Each shin of a walking robot is two flat plates, 40 mm apart inside. One plate is driven by the servos; the other only turns on idlers. Cross-pieces must tie them together, two to a shin, so that they move as one.

- At each cross-piece both plates have two 2.4 mm holes, 8 mm apart and opposite each other.
- M2 x 5 screws come from outside, through 1.5 mm of plate. The plates are already on their pivots when the cross-piece goes in, and no tool reaches between them.
- The pivots set the plates' position; the cross-piece must not force them. Along the pivots' axis, the plate on the idlers has 0.4 mm of play either way.
- An opponent may hit the leg from the side with 17 N.
- 800 a year, indoors.

The piece goes in last, between plates that stay on their pivots, and its screws must find threads without a nut. A short channel of 1.5 mm 5052-H32 does this. It is 40 mm over its ears, which are tapped M2; 1.5 mm gives nearly four threads. The 40 mm is also the gap's nominal width, so the fold must keep it within 0.4 mm, which the play of the plate on the idlers takes up.

It is 14.5 mm wide, which leaves about 3 mm from each screw's centre to the edge. The web stands 5 mm off the screws' line, and the ears end 2.7 mm past it, so the section is 7.7 mm deep. The screws reach 3.5 mm inside the plate, under the open web.

The tapped holes begin only 1 mm from the bend. Cut in the flat, they would be pulled out of shape by folding, so they are drilled and tapped afterwards.

A 17 N side blow runs along the web as a push and hardly stresses it. Two screws at each end stop the plates from turning against each other there.

The model, in FreeCAD:

```python
"""Shin bridge."""

import math
import FreeCAD as App
import Part
from FreeCAD import Vector

SHEET = 1.5
M2 = 2.0
HORN_Z = 20
YOKE_IN = 2 * HORN_Z
BRIDGE_WIDE, BRIDGE_BACK, BRIDGE_PITCH = 14.5, 5, 8


def channel(x0, x1, inside, web_z, tip):
    """A U along x from x0 to x1: the web's outer face at web_z, and two ears down to tip, inside apart."""
    flat = inside / 2 - SHEET
    root = web_z - 2 * SHEET  # where the ears' flats begin

    def line(y0, z0, y1, z1):
        return Part.LineSegment(Vector(x0, y0, z0), Vector(x0, y1, z1)).toShape()

    def bend(side, radius):
        """A quarter round from an ear to the web."""
        mid = radius * math.sqrt(0.5)
        return Part.Arc(
            Vector(x0, side * (flat + radius), root),
            Vector(x0, side * (flat + mid), root + mid),
            Vector(x0, side * flat, root + radius),
        ).toShape()

    outer, inner = inside / 2 + SHEET, inside / 2
    section = Part.Wire([
        line(-outer, tip, -outer, root),
        bend(-1, 2 * SHEET),
        line(-flat, web_z, flat, web_z),
        bend(1, 2 * SHEET),
        line(outer, root, outer, tip),
        line(outer, tip, inner, tip),
        line(inner, tip, inner, root),
        bend(1, SHEET),
        line(flat, web_z - SHEET, -flat, web_z - SHEET),
        bend(-1, SHEET),
        line(-inner, root, -inner, tip),
        line(-inner, tip, -outer, tip),
    ])
    return Part.Face(section).extrude(Vector(x1 - x0, 0, 0))


BRIDGE_HOLES = [(-BRIDGE_PITCH / 2, 0), (BRIDGE_PITCH / 2, 0)]

x = BRIDGE_WIDE / 2
tip = -2.7
bridge = channel(-x, x, YOKE_IN - 2 * SHEET, BRIDGE_BACK, tip)

# The free corners of both ears are round
corners = [
    e for e in bridge.Edges
    if abs(e.CenterOfMass.z - tip) < 1e-4 and abs(abs(e.CenterOfMass.x) - x) < 1e-4
]
bridge = bridge.makeFillet(2, corners)

for hole_x, hole_z in BRIDGE_HOLES:
    bridge = bridge.cut(Part.makeCylinder(M2 / 2, 200, Vector(hole_x, -100, hole_z), Vector(0, 1, 0)))

result = bridge
Part.show(result)
```
